This piece joins a 17 inch monitor to the front of an upright steel tube, 44.45 mm in diameter. Take the monitor's centre as the datum; it lies on the tube's centre line.

The monitor has the VESA 100 pattern: four M4 threads on a 100 mm square, in a flat back that must lie fully against your piece. The tube has two M6 threads in its front, 35 mm above and 35 mm below the datum. The monitor goes on last, and its screws are reached from behind, beside the tube.

It weighs 3 kg, with its centre about 25 mm in front of your piece. Stay within the monitor's outline, 356 x 303 mm, so that nothing shows from the front. Dry indoor use; 300 pieces a year.

A flat plate does the whole job, so it is laser cut from mild steel, countersunk and powder coated. It is 120 mm square: 10 mm of edge outside the VESA holes' centres, and hidden behind the monitor.

The thickness comes from the two tube bolts. Their heads must lie flush, because the monitor's back covers them. An M6 countersink with a 6.6 mm hole is 3.4 mm deep, so it would break through 3 mm sheet. In 4.76 mm it leaves a land of 1.3 mm under the cone.

The load is small: with the plate's own thickness, the 29 N hang 30 mm in front of the tube, which is 0.87 N m, or about 12 N on bolts 70 mm apart. The four monitor holes are 5 mm, which gives the M4 screws 1 mm of play for levelling the screen.

CAD program (CadQuery, mm):

```python
"""Monitor plate."""

import cadquery as cq

CLEAR = {2: 2.4, 3: 3.4, 4: 4.5, 5: 5.5, 6: 6.6}
VESA = 100
VESA_PLATE = 120
VESA_T = 4.76
VESA_BOLT = 35
SIDES = (-1, 1)

VESA_BOLTS = [(0, side * VESA_BOLT) for side in SIDES]


def countersink(body, places, size):
    """For ISO 10642 heads."""
    return (
        body.faces(">Z")
        .workplane(origin=(0, 0, 0))
        .pushPoints(places)
        .cskHole(CLEAR[size], 2 * 1.12 * size, 90)
    )


plate = (
    cq.Workplane("XY")
    .rect(VESA_PLATE, VESA_PLATE)
    .extrude(-VESA_T)
    .edges("|Z")
    .fillet(10)
    .faces(">Z")
    .workplane(origin=(0, 0, 0))
    .rarray(VESA, VESA, 2, 2)
    .hole(CLEAR[4] + 0.5)
)
plate = countersink(plate, VESA_BOLTS, 6)

result = plate
```
